This is the left palm of a gesturing robot hand that holds at most 0.2 kg. Zero is the underside of the wrist bearing on its axis; z up, the fingers close toward -x.

- A hollow stub of 22 diameter comes down to z -19. It takes a 2.9 tapping screw along +x at z -13. The fixed forearm's bearing socket ends at z 0, but its sleeve hangs down to z -66 behind the hand, 37 from the axis.
- Four fingers hinge at z -83, y ±8.5 and ±25.5. The thumb hinges at (-13, -42, -57), spread 42° outward and turned by 20°.
- Every finger is 16 x 16 with a 9 mm tongue. It bends by 80° and must stop when straight.
- Its hinge pin is 2 mm. A second pin of 1.5, 3.2 toward +x and 2.7 below, anchors a rod and a spring. The four fingers share both pins, each 65 long.
- Tendons pull with up to 77 N, in 2 mm liners that come through the stub and end 10 above each hinge, 5.3 toward -x.

40 a year.

Five forks at two angles, liner seats and a hollow body leave little choice but printing. I use PA12 powder, then drill the pin holes in a jig and paint.

The body is a shell with a 2.5 mm wall, so the liners can fan out inside, with a 4 mm floor toward the knuckles. A 22.3 socket takes the stub, and a cross boss holds the screw, its head sunk. The body starts 4 mm below the forearm's socket, with only a 28.4 neck reaching up to the bearing.

Each fork has a 9.6 slot for the 9 mm tongue and a lip that stops the finger straight. Its cheeks are 3.2 mm thick, so 77 N on a 2 mm pin presses with 6 MPa.

The long pins grip only in the two outer knuckles, drilled 0.05 under size, because a drill can't reach the inner ones in line. Those are printed 0.25 over the pins' size. Each liner sits in a 2.3 seat, and only the tendon goes on, through a 1.5 hole.

CAD program (build123d, mm):

```python
"""Palm left. The origin lies on the wrist's axis, 157 above the underside of the wrist bearing."""

import math
from functools import cache
from build123d import *

RANGES = {"swing": (-30, 150), "lift": (7, 117), "twist": (-90, 90), "elbow": (0, 110), "wrist": (-20, 100), "finger": (0, 80), "turn": (-60, 60), "nod": (-15, 15)}  # degrees; the palm uses only the finger's
WALL = 2.5
PLAY = 0.3
HEEL, HEEL_FROM, HEEL_RUN, HEEL_W = 80, 60, 120, 240  # for heeled(), which the palm does not use
PALM = ((-244, -9, 9, -35, 35, 5), (-228, -12, 11, -35, 35, 4), (-208, -20, 15, -33, 33, 2.8), (-188, -27, 21, -30, 30, 2.3), (-172, -28, 26, -28, 28, 2), (-156, -27, 27, -27, 27, 2))
BEARING = (25, 37, 7)
STUB_D = 22
PALM_SCREW_X = 16.5
WRIST_Z = -157
PALM_Z = -161
PALM_SCREW_Z = -170
FINGER_W = 16
FINGER_T = 16
FINGER_L = 25
FINGER_TONGUE = 9
PIN_D = 2
HEEL_R = 6
PIN_PRESS = 0.05
CRANK = 4.2
ROD_PIN_D = 1.5
CRANK_X, CRANK_Z = (CRANK * f(math.radians(-RANGES["finger"][1] / 2)) for f in (math.cos, math.sin))
FORK_PINS = ((PIN_D - PIN_PRESS, 0, 0), (ROD_PIN_D - PIN_PRESS, CRANK_X, CRANK_Z))
LINER_D, LINER_X, LINER_Z = 2, -5.3, 10  # a PTFE liner, and its seat above a knuckle
KNUCKLE_Z = -240
FINGER_PITCH = 17
FINGERS = ("index", "middle", "ring", "little")
THUMB_AT, THUMB_SPREAD, THUMB_TURN = (-13, -42, -214), 42, 20
CLEAR = 3.4
CUT = Mode.SUBTRACT


def even(rows):
    """Rows at even steps, on curves that pass through the given ones and never overshoot them."""
    rows = [(*r, 0)[:7] for r in rows]
    steps = [math.hypot(b[0] - a[0], max(abs(v - u) for u, v in zip(a[1:5], b[1:5]))) for a, b in zip(rows, rows[1:])]
    rates = [[(v - u) / h for u, v in zip(a, b)] for a, b, h in zip(rows, rows[1:], steps)]
    slopes = [rates[0], *([2 * p * q / (p + q) if p * q > 0 else 0 for p, q in zip(a, b)] for a, b in zip(rates, rates[1:])), rates[-1]]
    out, count = [], min(max(round(sum(steps) / 15), 10), 24)
    for i in range(count):
        s, k = i * sum(steps) / (count - 1), 0
        while k < len(steps) - 1 and s > steps[k]:
            s, k = s - steps[k], k + 1
        t, h = s / steps[k], steps[k]
        out.append([(1 + 2 * t) * (1 - t) ** 2 * a + t * (1 - t) ** 2 * h * p + t * t * (3 - 2 * t) * b + t * t * (t - 1) * h * q for a, b, p, q in zip(rows[k], rows[k + 1], slopes[k], slopes[k + 1])])
    return out


def section(row, mid, count, crowd):
    """Points round one row: widest at y = mid, drawn in by its waist at x = 0, where crowd sets them closer."""
    z, x0, x1, y0, y1, n, waist = row
    mid, points = (y0 + y1) / 2 if mid is None else mid, []
    for k in range(count):
        t = math.pi / 2 + 2 * math.pi * (k + 0.5) / count
        c, s = math.cos(t + crowd * math.sin(2 * t)), math.sin(t + crowd * math.sin(2 * t))
        r = (abs(c) ** n + abs(s) ** n) ** (-1 / n)
        x = (x1 - x0) / 2 * r * c
        points.append(Vector((x0 + x1) / 2 + x, mid + (y1 - mid if s > 0 else mid - y0) * r * s * (1 - waist / (1 + (x / 26) ** 2)), z))
    return points


def hoop(points):
    return Wire([Edge.make_spline(points, periodic=True, parameters=list(range(len(points) + 1)))])


def heeled(p):
    """A point drawn out toward +y; not used for the palm."""
    return p + Vector(0, HEEL * (math.cos(math.pi / 2 * p.X / HEEL_W) * max(p.Y - HEEL_FROM, 0) / HEEL_RUN) ** 2)


@cache
def skin(rows, inset=0.0, mid=None, count=24, crowd=0.0, heel=False):
    """A smooth solid through rows, with its surface moved in by inset."""
    rings, wires = [[heeled(p) if heel else p for p in section(r, mid, count, crowd)] for r in even(rows)], []
    for k, ring in enumerate(rings):
        below, above = rings[max(k - 1, 0)], rings[min(k + 1, len(rings) - 1)]
        points = [p - (ring[(i + 1) % count] - ring[i - 1]).cross(above[i] - below[i]).normalized() * inset for i, p in enumerate(ring)]
        if k in (0, len(rings) - 1):
            level = sum(p.Z for p in points) / count
            points = [Vector(p.X, p.Y, level) for p in points]
        wires.append(hoop(points))
    return Solid.make_loft(wires)


def slab(x=(-600, 600), y=(-600, 600), z=(-600, 1600)):
    """A block between the given faces; those left out lie far away."""
    return Solid.make_box(abs(x[1] - x[0]), abs(y[1] - y[0]), abs(z[1] - z[0]), Plane((min(x), min(y), min(z))))


def rod(d, a, b):
    """A round bar or hole from point a to point b."""
    way = Vector(b) - Vector(a)
    return Solid.make_cylinder(d / 2, way.length, Plane(a, z_dir=way))


def holes(d, spots, z=(-100, 100)):
    return [rod(d, (x, y, z[0]), (x, y, z[1])) for x, y in spots]


def finger_frames(side):
    """Each finger's first pin in the hand: the finger points down z and closes toward -x."""
    thumb = Pos(THUMB_AT[0], side * THUMB_AT[1], THUMB_AT[2]) * Rot(0, 0, -side * THUMB_TURN) * Rot(-side * THUMB_SPREAD, 0, 0)
    return {"thumb": thumb, **{name: Pos(0, side * (k - 1.5) * FINGER_PITCH, KNUCKLE_Z) for k, name in enumerate(FINGERS)}}


def capsule(z0, z1):
    """A finger's body between two pin heights."""
    with BuildPart() as body:
        with BuildSketch(Plane.XZ):
            with Locations((0, (z0 + z1) / 2)):
                SlotCenterToCenter(abs(z1 - z0), FINGER_T, rotation=90)
        extrude(amount=FINGER_W / 2, both=True)
        fillet(body.edges().filter_by(Axis.Y, reverse=True), 3.5)
    return body.part


def relief(way, y):
    """The room that the next segment (way -1) or the one before (way 1) takes at a pin, bent as far as it goes."""
    r = FINGER_T / 2 + 0.4
    return rod(2 * r, (0, y[0], 0), (0, y[1], 0)) + Rot(0, -way * (RANGES["finger"][1] + 4), 0) * slab((-r, r), y, (0, way * 14))


def pin_hole(d, x=0.0, z=0.0):
    return rod(d, (x, -FINGER_PITCH / 2, z), (x, FINGER_PITCH / 2, z))


def fork_cuts(play=0.0):
    """Slot of a fork whose pin is at the origin, and holes for that pin and the rod's; a lip in the slot stops the finger when it is straight."""
    half = FINGER_TONGUE / 2 + PLAY
    lip = slab((0, FINGER_T), (-half, half), (0, FINGER_T)) - pin_hole(2 * (HEEL_R + PLAY))
    return [relief(-1, (-half, half)) - lip, *(pin_hole(d + play, x, z) for d, x, z in FORK_PINS)]


@cache
def make_palm_left():
    frames, wall, r = finger_frames(1), KNUCKLE_Z + FINGER_T / 2 + 1.5, BEARING[0] / 2
    thumb, knuckle = capsule(0, 26), capsule(0, 14)
    with BuildPart() as palm:
        add(skin(PALM) & slab(z=(wall, PALM_Z)))
        add([frames["thumb"] * thumb, rod(2 * r + 3.4, (0, 0, PALM_Z), (0, 0, WRIST_Z))] + [frames[f] * knuckle for f in FINGERS])
        add(skin(PALM, WALL) & slab(z=(wall + 4, PALM_Z - WALL)), mode=CUT)
        add([rod(2 * r + 5, (0, 0, PALM_SCREW_Z - 6), (0, 0, PALM_Z)), skin(PALM, 1) & rod(10, (0, 0, PALM_SCREW_Z), (40, 0, PALM_SCREW_Z))])  # socket for the stub, and boss for its screw
        add([rod(STUB_D + PLAY, (0, 0, PALM_SCREW_Z - 7), (0, 0, WRIST_Z)), rod(CLEAR, (0, 0, PALM_SCREW_Z), (40, 0, PALM_SCREW_Z)), rod(6.5, (PALM_SCREW_X, 0, PALM_SCREW_Z), (40, 0, PALM_SCREW_Z))], mode=CUT)
        seat = holes(LINER_D + PLAY, [(LINER_X, 0)], (LINER_Z, FINGER_L)) + holes(1.5, [(LINER_X, 0)], (0, LINER_Z))
        for finger, frame in frames.items():  # the long pins are tight in the outer knuckles, which a drill reaches
            add([frame * cut for cut in fork_cuts(PLAY if finger in FINGERS[1:3] else 0) + seat], mode=CUT)
    return palm.part


result = make_palm_left()
```
